- Soft packing between a steel hold-down strap and the plastic lid of a 42 kg battery. There is one near each end of the strap.
- The strap is 30 mm wide and flat underneath. The gap between it and the lid is 4 mm, and may come out 1 mm larger or smaller.
- The lid is 520 mm long, and its edges are rounded by 3 mm.
- It must keep the battery from rattling, must not mark the lid, and must stay on the strap when a mechanic lifts that off.
- Robots needing it: 60 a year, four pads each.

The gap decides the thickness. A 6 mm foam pad is squeezed by 2 mm in the nominal 4 mm gap, and still by 1 mm if the gap comes out at 5 mm.

The foam is self-adhesive sheet, so the pad stays on the strap when that comes off, and no glue has to be handled. It is laser-cut, which needs no cutting die.

Its 30 mm width matches the strap, and a length of 60 mm spreads the pressure over 1,800 mm² of lid. The corners are rounded by 2 mm.

The part in CadQuery (millimetres):

```python
"""Strap pad."""

import cadquery as cq

STRAP_PAD = (60, 30, 6)

result = cq.Workplane("XY").box(*STRAP_PAD, centered=(True, True, False)).edges("|Z").fillet(2)
```
